- Moving part of an automatic drain. It lets drips out at low pressure and shuts when water arrives in earnest.
- Datum: a shoulder in the body, where a 14 mm inlet bore steps down to 9 mm.
- Beyond the shoulder, the 9 mm hole runs 14 mm to a floor. A 6 mm side hole, centred 10 mm from the datum, lets the drips out of it. A 5.1 mm guide hole then runs on to the outer end, 32 mm from the datum.
- When open, the sealing end stands 4 mm back from the shoulder in the 14 mm bore.
- A spring of 8 mm outside diameter sits between that end and the floor, pushing it open with 3 to 5 N.
- An M5 knob, 11.5 mm high, rests on the outer end and limits the opening.
- Must shut at roughly 0.5 bar and hold 12.1 bar.
- Yearly quantity: 600.

The closing pressure sets the head. At 12 mm diameter it has 113 mm², but at the shoulder water also presses back on its rim, so only the 9 mm hole's 64 mm² surely counts. The spring's 4.8 N there then takes 0.75 bar to overcome, half as much again as the 0.5 bar asked. Before the valve is made, the spring must be softened to 3.2 N at the shoulder, which leaves less than 3 N when open. The head leaves 1 mm all round in the 14 mm bore for drips to pass, and overlaps the 9 mm hole by 1.5 mm all round to seal. Once shut, the water itself holds it there.

A 5 mm stem runs through the spring and the 5.1 mm guide, which keeps the head square. It is 48 mm long: 4 mm of opening, 32 mm to the body's end and 11.5 mm of knob, with 0.5 mm over. The last 14 mm is threaded M5, enough for the whole knob and for setting the lift.

Head and stem are one piece of free-cutting brass, so nothing can come loose inside. The stem is almost ten diameters long and is turned in stages to keep it from bending away from the tool.

The part in CadQuery (millimetres):

```python
"""Drip plunger. Flow is to drive the head onto its seat at about 0.5 bar; the spring, or a finger on the knob, opens it again.

z = 0 is the sealing face, which lies on the body's shoulder when shut; the stem points outward, to +z.
"""

import cadquery as cq

DRIP_BORE = 14
PLUNGER_D = 5
PLUNGER_L = 48

result = (
    cq.Workplane("XY")
    .circle((DRIP_BORE - 2) / 2)
    .extrude(-5)
    .union(cq.Workplane("XY").circle(PLUNGER_D / 2).extrude(PLUNGER_L))
)
```
